Before a launch, an aircraft rests on a cradle above a painted 110 mm tube. Two strips, one on each side of a central plate, carry that weight on the tube's crown and slide along it when the cradle is moved.

- The central plate is 5 mm thick and runs in an 8 mm slit along the crown.
- The cradle's inner walls are 26 mm from the middle plane; its roof is 93.5 mm above the tube's axis. Spacers will fill what is left beside the strips.
- Two M5 bolts, 30 mm apart, cross the cradle 75 mm above the tube's axis.
- Weight on the pair: about 60 N, acting at most 38 mm ahead of the front bolt.
- After each launch a buffer stops the cradle, which then pitches forward on to the strips' front ends: about 0.8 kN on the pair, or 2 kN after a launch without an aircraft.
- No grease: sand sticks to it. The paint must survive.
- 200 strips a year.

With 60 N on two strips, sliding matters more than strength until the buffer stops the cradle. Acetal runs dry on paint without scoring it, and it saws and drills cleanly from bar.

Each strip is 10 mm wide, so it reaches from the plate across the slit's edge and over solid crown. It is 36 mm high and 125 mm long. The bolt holes are 19.9 mm above its sole, which sets the sole at the level of the crown and leaves about 2 mm under the cradle's roof.

The sole is flat and the tube is round, so with a 1 mm radius on its lower long edges the strip would touch only the slit's edge, 4 mm from the middle plane, and stand over 1 mm clear of the tube at its outer side. The paint would wear through at that edge. The two lower long edges therefore have a radius of 4 mm: the strips bear about 6 mm from the middle plane, on solid crown, and the cradle rests 0.2 mm lower for it.

The length is placed forward: 15 mm behind the rear bolt, but 80 mm ahead of the front one. The weight acts at most 38 mm ahead of that bolt, so the cradle does not tip forward.

At the buffer's stop, a strip's front end takes up to 1 kN, 80 mm ahead of the front bolt. These 80 N m put about 40 MPa in the 10 x 36 mm section, and acetal yields at about 65 MPa. The front bolt then presses on its hole with 1 kN x 110 / 30 = 3.7 kN, or 73 MPa. That can bruise the hole, so the strips must be looked at after a launch without an aircraft; an ordinary launch puts only about 29 MPa there.

Both holes are 5.5 mm for M5. The upper long edges have a 1 mm radius. The section is symmetrical, so one piece serves both sides.

The model, in build123d:

```python
"""Slider. Its origin is the middle of the sole at the rear end; y runs forward and z up.
SLIDER_FLOOR and CRADLE_BOLT_Z are heights above the tube's axis. The first of CRADLE_BOLTS passes behind the strip."""

import math
from build123d import *

PITCHES = {2: 0.4, 2.5: 0.45, 3: 0.5, 4: 0.7, 5: 0.8, 6: 1.0, 8: 1.25, 9.73: 0.907, 12: 0.75}
CLEAR = {2: 2.4, 2.2: 2.5, 2.5: 2.9, 3: 3.4, 4: 4.5, 5: 5.5, 6: 6.6, 8: 8.2}
X = Vector(1, 0, 0)


def sin(angle):
    return math.sin(math.radians(angle))


def tan(angle):
    return math.tan(math.radians(angle))


def outline(*corners):
    """A face through corners (u, v) or (u, v, radius)."""
    points, ends, edges = [Vector(*c[:2]) for c in corners], [], []
    for k, corner in enumerate(corners):
        p = points[k]
        if len(corner) == 2:
            ends.append((p, p))
            continue
        a, b = (points[k - 1] - p).normalized(), (points[(k + 1) % len(points)] - p).normalized()
        half, r = a.get_angle(b) / 2, corner[2]
        ends.append((p + a * (r / tan(half)), p + b * (r / tan(half))))
        edges.append(Edge.make_three_point_arc(ends[-1][0], p + (a + b).normalized() * (r / sin(half) - r), ends[-1][1]))
    edges += [Edge.make_line(ends[k - 1][1], ends[k][0]) for k in range(len(ends)) if (ends[k - 1][1] - ends[k][0]).length > 1e-6]
    face = Face(Wire.combine(edges)[0])
    return face if face.normal_at().Z > 0 else -face


def symmetric(*right):
    """An outline from the corners of its right half."""
    return outline(*right, *[(-c[0], *c[1:]) for c in reversed(right)])


def hole(at, along, d, depth, tap=0, ream=False, sink=0):
    """A drilled hole, depth to the shoulder of the point. tap: depth of a thread of size d. sink: diameter of a countersink."""
    return {"at": Vector(at), "along": Vector(along).normalized(), "d": d, "depth": depth, "tap": tap, "ream": ream, "sink": sink}


def core_size(h):
    """The drill for a hole: under a thread, under a reamer, or its own size."""
    return round((h["d"] - (PITCHES[h["d"]] if h["tap"] else 0.2 if h["ream"] else 0)) * 20) / 20


def drill(holes):
    """Cuts holes from the piece being built."""
    tools = []
    for h in holes:
        r, core, full = h["d"] / 2, core_size(h) / 2, h["tap"] or h["depth"] - 0.5 * h["ream"]
        mouth = [(h["sink"] / 2, -1), (h["sink"] / 2, 0), (r, h["sink"] / 2 - r)] if h["sink"] else [(r, -1)]
        step = [(r, full), (core, full)] if core < r else []
        section = outline((0, -1), *mouth, *step, (core, h["depth"]), (0, h["depth"] + core / tan(59)))
        tools.append(Plane(origin=h["at"], z_dir=h["along"]).location * Rot(90, 0, 0) * Solid.revolve(section, 360, Axis.Y))
    add(tools, mode=Mode.SUBTRACT)


TUBE_D = 110
TUBE_R = TUBE_D / 2
SLIDER_REAR, SLIDER_L, SLIDER_W, SLIDER_FLOOR, SLIDER_H = 1500, 125, 10, TUBE_R + 0.1, 36
SOLE_R = 4  # keeps the sole off the slit's edge, so that it bears on solid crown
CRADLE_BOLTS, CRADLE_BOLT_Z = (1376, 1515, 1545), 75


def across_rail(ys, z, half, d, **more):
    return [hole((half, y, z), -X, d, 2 * half + 2, **more) for y in ys]


SLIDER_HOLES = across_rail([y - SLIDER_REAR for y in CRADLE_BOLTS[1:]], CRADLE_BOLT_Z - SLIDER_FLOOR, SLIDER_W / 2, CLEAR[5])

with BuildPart() as slider:
    with BuildSketch(Plane.XZ):
        add(symmetric((SLIDER_W / 2, 0, SOLE_R), (SLIDER_W / 2, SLIDER_H, 1)))
    extrude(amount=-SLIDER_L)
    drill(SLIDER_HOLES)

result = slider.part
```
